On each side of a camera head, the tilt shaft needs a bearing seat that also closes the wall against rain; that makes 120 a year. Datum: the wall's outer face on the shaft's axis, outward positive.

The wall is 9 thick with an 84 bore and four M4 threads, open right through, on a 94 circle, at 45° to the vertical. The 25 mm shaft runs in a 47 × 12 bearing from −19 to −7, with a 40 × 7 seal outside it. A camera hub of 44 turns from 5 outward, and the shield round the camera sweeps past at 9.5; a gear's hub starts at −21.

The right one also limits tilt. A 5 mm finger on the shaft, upright when the cameras are level, sweeps out to radius 29 at −26 to −21, and must stop 3° past −30 and +90°. The drive pushes with up to 10 N m, and a hand on a camera, with the cameras' weight and the gear's reaction, loads the bearing with up to 1.1 kN.

Bearing, seal and wall bore share one axis, so the housing is turned from 6061-T6, with its bores true to its spigot.

An 83.95 spigot centres it in the wall and carries an O-ring groove. The flange, 106 in diameter and 4 thick, stays 1 mm short of the camera hub. Its M4 screws lie outside that hub, but under the camera's shield: countersunk, they leave it 5.5, where cap heads 4 high would leave 1.5. They pass the wall outside the O-ring, so thread lock must seal their threads and heads.

Inside, the bore steps outward from 46.98 for the bearing to 40 for the seal and 27 for the shaft. The bearing's outer ring is tight here. A neck of 60 holds it as far as −19, where the gear's hub is still 2 away.

The neck's wall is 6.5. Two 3 mm pin holes lie in its middle, at radius 26.75, 11.5° beyond each end of the range. Finger and pin touch 8.6° apart, which leaves the 3°. The drive then loads a pin with 10 / 0.02675 = 374 N. Both sides get the holes, so there is one part to stock.

The part in build123d (millimetres):

```python
"""Tilt housing. z runs outward from the wall's outer face; x points up, and on the right side y points to the rear."""

from functools import cache
from math import cos, radians, sin
from build123d import *

CLEAR = {3: 3.4, 4: 4.5, 5: 5.5, 6: 6.6, 8: 9, 10: 11}  # ISO 273 medium
TIGHT = SLIDE = 0.02  # each bearing is tight by one ring (N7 or k5), and slides by the other (H7 or g6)
TILT_RANGE = (-30, 90)
SEAT, SEAT_FLANGE, SEAT_CIRCLE = 84, 106, 94  # each axis is built on the bench, and goes in whole, with its worm wheel
SEAT_SPIGOT, SEAT_GROOVE = SEAT - 0.05, SEAT - 3.2
TILT_BORE = 47 - TIGHT
TILT_HOUSING = [(TILT_BORE, -19, 0.5), (60, -19, 0.5), (60, -9), (SEAT_SPIGOT, -9, 0.5), (SEAT_SPIGOT, -6), (SEAT_GROOVE, -6), (SEAT_GROOVE, -3.2), (SEAT_SPIGOT, -3.2),
                (SEAT_SPIGOT, 0), (SEAT_FLANGE, 0), (SEAT_FLANGE, 4, 0.5), (27, 4), (27, 1), (40, 1), (40, -6.9, 0.5), (TILT_BORE, -6.9)]
HERE = Location()
DOWN = (Align.CENTER, Align.CENTER, Align.MAX)


def around(r, angles, z=0, turn=HERE):
    return [Pos(r * cos(radians(a)), r * sin(radians(a)), z) * turn for a in angles]


DIAGONALS = (45, 135, 225, 315)
HOUSING_SCREWS = around(SEAT_CIRCLE / 2, DIAGONALS, 4)
STOP_PINS = around(26.75, (TILT_RANGE[0] - 11.5, TILT_RANGE[1] + 11.5), -10)  # 3 degrees past the range
STOP_HOLES = (3.03, 5.03)


def drill(places, d, depth, frame=HERE):
    """Holes from each place down its -z, in a piece that stands at frame."""
    with Locations(*[frame.inverse() * at for at in places]):
        Cylinder(d / 2, depth, align=DOWN, mode=Mode.SUBTRACT)


def countersink(places, m, depth, frame=HERE):
    """Holes for ISO 10642 heads."""
    drill(places, CLEAR[m], depth, frame)
    with Locations(*[frame.inverse() * at for at in places]):
        Cone(m / 2, 1.12 * m, 0.62 * m, align=DOWN, mode=Mode.SUBTRACT)


def corners(section):
    """A turned section as (radius, z) points, with its chamfers."""
    points, plain = [], [Vector(d / 2, z) for d, z, *_ in section]
    for k, (_, _, *edge) in enumerate(section):
        here, sides = plain[k], (plain[k - 1], plain[(k + 1) % len(plain)])
        points += [here + (side - here).normalized() * edge[0] for side in sides] if edge else [here]
    return [(round(p.X, 4), round(p.Y, 4)) for p in points]


def turn(section, mode=Mode.ADD):
    revolve(Face(Wire.make_polygon([(r, 0, z) for r, z in corners(section)])), Axis.Z, mode=mode)


@cache
def make_tilt_housing():
    with BuildPart() as housing:
        turn(TILT_HOUSING)
        countersink(HOUSING_SCREWS, 4, 4)
        drill(STOP_PINS, STOP_HOLES[0], 9)
    return housing.part


result = make_tilt_housing()
```
